A 4.3 kg quadcopter needs a ten-inch propeller that turns anticlockwise seen from above, giving 10.6 N at 7,000 rpm in the hover and 38 N at 13,300 rpm on 0.64 N m, with 15,000 rpm as the limit. It sits on a flat 17 mm seat, taken as z = 0, round a 5 mm shaft that ends at z = 19.5 and is threaded from z = 8.5 up; a 1 mm washer and a 7.1 mm high lock nut go on top. The next rotor's axis is 274 mm away. Allow for 10,000 a year, and for grit and grass.

At this volume a twisted blade has to be moulded. PA6-GF30 is stiff and survives grass. Three blades reach 129 mm, which leaves 16 mm to the next disc.

The blade angle falls from 29.5° at radius 32 mm to 13.5° at 100 mm. There the pitch is 2π × 100 × tan 13.5° = 151 mm. The chord peaks at 23.5 mm and thickness falls from 2.8 mm at radius 22 mm (3.2 mm measured upright, as in the program) to 1 mm at the tip. A blade weighs about 4.7 g with its centre near 52 mm, so at 15,000 rpm it pulls about 600 N, or 15 MPa over some 40 mm² at the root.

The hub is 10.5 mm high, so washer and nut end 0.9 mm below the shaft's tip. Six cored holes leave walls of about 1.5 mm toward bore and rim, to prevent sinks. Three dimples lie in the underside: the sprue's stub is drilled off inside one, clear of the seat, and the other two keep the balance. Hub and bore have 0.6° of draft. Under the blades, though, the lower mould half shapes the hub's side, and one that narrows upward would make an undercut of up to 8.3 × tan 0.6° = 0.09 mm. So the side under each blade widens upward by 0.6° from the 17 mm at the seat. Beside the blade's edges the parting line runs down to the seat at 8° or more from upright, so that the mould halves close without rubbing.

CAD program (FreeCAD, mm):

```python
"""Propeller CCW."""

import math
import FreeCAD as App
import Part
from FreeCAD import Vector

PROP_R, BLADES, HUB_D, HUB_H, HUB_DRAFT, PROP_BORE = 129, 3, 17, 10.5, 0.6, 5.1
HUB_CORES = (6, 5.5, 2.8, 8)  # count, radius, diameter, depth of the holes that core the hub
GATE_DIMPLE = (4.2, 1.25)  # diameter, depth: in one the sprue's stub is drilled off below the seat, two more balance it
HUB_PARTING = [(-6.4, -1), (7.5, -1), (6.1, 8.8), (-5.9, 1.2)]  # y, z: within these corners the lower mould half shapes the hub's side; the upper edge runs inside the blade
BLADE_EDGE, CAMBER = 0.7, 0.04
BLADE = [(4, 12, 32, 6.4, 4.9, 0), (9, 15.2, 33, 5, 5.2, 0.2), (15, 18.5, 32.8, 3.9, 5.7, 0.3), (22, 21.5, 31.5, 3.2, 6.1, 0.4),
         (32, 23.5, 29.5, 2.8, 6.3, 0.5), (45, 23.5, 26.5, 2.5, 6.3, 0.5), (60, 21.3, 22.5, 2.2, 6.2, 0.5), (80, 17.7, 17.5, 1.9, 5.8, 0.4),
         (100, 13.8, 13.5, 1.6, 5.3, 0.2), (115, 11.2, 11.5, 1.4, 4.9, -0.1), (124, 8.9, 10.5, 1.2, 4.6, -0.6), (PROP_R, 6, 10, 1, 4.4, -1.6)]


def blade_line(row, hand, side):
    """Points from trailing to leading edge on a blade's back (side 1), face (-1) or mean line (0)."""
    r, chord, angle, thick, height, sweep = row
    width, rise = chord * math.cos(math.radians(angle)), chord * math.sin(math.radians(angle))
    points = []
    for f in (0, 0.2, 0.4, 0.6, 0.75, 0.88, 0.96, 1):
        belly = math.sin(math.pi * f ** 1.7) ** 0.8 if 0 < f < 1 else 0
        z = height + rise * (f - 0.5) + CAMBER * chord * 4 * f * (1 - f) + side * (BLADE_EDGE + (thick - BLADE_EDGE) * belly) / 2
        points.append(Vector(r, hand * (sweep + width * (f - 0.5)), z))
    return points


def blade_spline(points):
    curve = Part.BSplineCurve()
    curve.interpolate(Points=points, Parameters=[0, 0.2, 0.4, 0.6, 0.75, 0.88, 0.96, 1])
    return curve.toShape()


def blade_section(row, hand):
    back, face = blade_line(row, hand, 1), blade_line(row, hand, -1)
    return Part.Wire([blade_spline(back), Part.makeLine(back[-1], face[-1]), blade_spline(face), Part.makeLine(face[0], back[0])])


count, radius, core_d, depth = HUB_CORES
lean = math.tan(math.radians(HUB_DRAFT))
origin, z_axis = Vector(0, 0, 0), Vector(0, 0, 1)

blade = Part.makeLoft([blade_section(row, 1) for row in BLADE], True, False, False, 8)

# here the hub widens upward, to leave the lower mould half
under_blade = Part.makeCone(HUB_D / 2, HUB_D / 2 + lean * HUB_H, HUB_H)
under_blade = under_blade.rotated(origin, z_axis, 180)  # keeps the cone's seam away from the blade
corners = [Vector(0, y, z) for y, z in HUB_PARTING]
parting = Part.Face(Part.makePolygon(corners + corners[:1])).extrude(Vector(HUB_D, 0, 0))
under_blade = under_blade.common(parting)

part = Part.makeCone(HUB_D / 2, HUB_D / 2 - lean * HUB_H, HUB_H)
for i in range(BLADES):
    turn = i * 360 / BLADES
    part = part.fuse(under_blade.rotated(origin, z_axis, turn))
    part = part.fuse(blade.rotated(origin, z_axis, turn))
part = part.removeSplitter()

part = part.cut(Part.makeCone(PROP_BORE / 2, PROP_BORE / 2 + lean * HUB_H, HUB_H))
for i in range(count):
    a = math.radians(180 / count + i * 360 / count)
    base = Vector(radius * math.cos(a), radius * math.sin(a), HUB_H - depth)
    part = part.cut(Part.makeCone(core_d / 2 - 2 * lean * depth, core_d / 2, depth, base))
for i in range(BLADES):
    a = math.radians(i * 360 / BLADES)
    base = Vector(radius * math.cos(a), radius * math.sin(a), 0)
    part = part.cut(Part.makeCone(GATE_DIMPLE[0] / 2, 0, GATE_DIMPLE[1], base))

result = part
Part.show(result)
```
